Twelve iron teeth, each a stack 75 mm long, form the stator of a small servo motor whose eight-pole rotor is 25 mm across and turns at up to 4,500 rpm; this part is one sheet of one tooth, and 18 million are needed a year. Each tooth is wound alone with 45 turns of 0.5 mm wire while a jaw grips its back, then the twelve close at 30° steps, are joined by a laser seam from outside, and are shrunk and bonded into an aluminium bore of 48 mm H7 (48.000 to 48.025 mm) that outgrows them by 0.05 mm when hot. A ring with 1.05 mm pegs at 22.7 mm radius enters each tooth's end on its middle line.

The flux alternates at 4,500 / 60 × 4 = 300 Hz, so the tooth must be laminated. At 18 million a year it is stamped, from 0.5 mm M400-50A strip coated with bonding varnish, so a stack needs no rivets.

The bore is 26 mm, for 0.5 mm of air. Because the coil goes on before the ring closes, the shoes can spread until only about 1.1 mm is left between neighbours, which smooths the torque. The shank is 3.4 mm wide and leaves the rest of the slot to copper.

The back is cut to 48.08 mm across the closed ring. In the tightest bore that is 0.08 mm of shrink, of which 0.03 mm is left when hot. In the widest it is 0.055 mm, of which only 0.005 mm is left, so a ring that comes out any smaller relies on the bond when hot. A round tongue on one side and a socket 0.02 mm larger in radius on the other register the teeth. Notches at the outer corners sink the weld below the bore's surface. A shallow groove takes the winder's jaw, and a 1.2 mm hole the peg.

The model, in CadQuery:

```python
"""Stator tooth lamination."""

import math
import cadquery as cq

TEETH = 12
SHEET = 0.5
STATOR_D, STATOR_BORE, SHRINK = 48, 26, 0.08  # at full heat the housing grows 0.05 more than the iron
TOOTH_W, YOKE_AT_R, SHOE_ROOT_R, SHOE_TIP, SHOE_W = 3.4, 20.9, 14.2, (13.6, 3), 5.6
TONGUE_AT_R, TONGUE_R, SLOT_R, SEAM_R = 22.7, 0.5, 0.4, 0.3  # the weld between two teeth lies sunk in a notch
GRIP_GROOVE = (1.6, 0.2)  # for the winder's jaw
PEG_AT_R = 22.7
PEG_HOLE = 1.2


def polar(radius, angle):
    return radius * math.cos(math.radians(angle)), radius * math.sin(math.radians(angle))


def lean(height, draft):
    return height * math.tan(math.radians(draft))


half, outside, yoke_edge = 180 / TEETH, (STATOR_D + SHRINK) / 2, lean(YOKE_AT_R, 180 / TEETH)
side = [(STATOR_BORE / 2 - 0.4, SHOE_W / 2), SHOE_TIP, (SHOE_ROOT_R, TOOTH_W / 2), (YOKE_AT_R, TOOTH_W / 2), (YOKE_AT_R, yoke_edge), polar(STATOR_D, half)]
slot_corners = cq.selectors.BoxSelector(
    (SHOE_ROOT_R - 0.1, -TOOTH_W / 2 - 0.1, 0), (YOKE_AT_R + 0.1, TOOTH_W / 2 + 0.1, SHEET)
)

lamination = (
    cq.Workplane("XY")
    .polyline([(x, -y) for x, y in side] + side[::-1])
    .close()
    .extrude(SHEET)
    .edges("|Z")
    .edges(slot_corners)
    .fillet(SLOT_R)
    .intersect(cq.Workplane("XY").circle(outside).circle(STATOR_BORE / 2).extrude(SHEET))
    .union(cq.Workplane("XY").pushPoints([polar(TONGUE_AT_R, half)]).circle(TONGUE_R).extrude(SHEET))
)

cutouts = cq.Workplane("XY")
lamination = (
    lamination
    .cut(cutouts.pushPoints([polar(TONGUE_AT_R, -half)]).circle(TONGUE_R + 0.02).extrude(SHEET))
    .cut(cq.Workplane("XY").pushPoints([polar(outside, half), polar(outside, -half)]).circle(SEAM_R).extrude(SHEET))
    .cut(cq.Workplane("XY").center(outside, 0).rect(2 * GRIP_GROOVE[1], GRIP_GROOVE[0]).extrude(SHEET))
    .cut(cq.Workplane("XY").center(PEG_AT_R, 0).circle(PEG_HOLE / 2).extrude(SHEET))
)

result = lamination
```
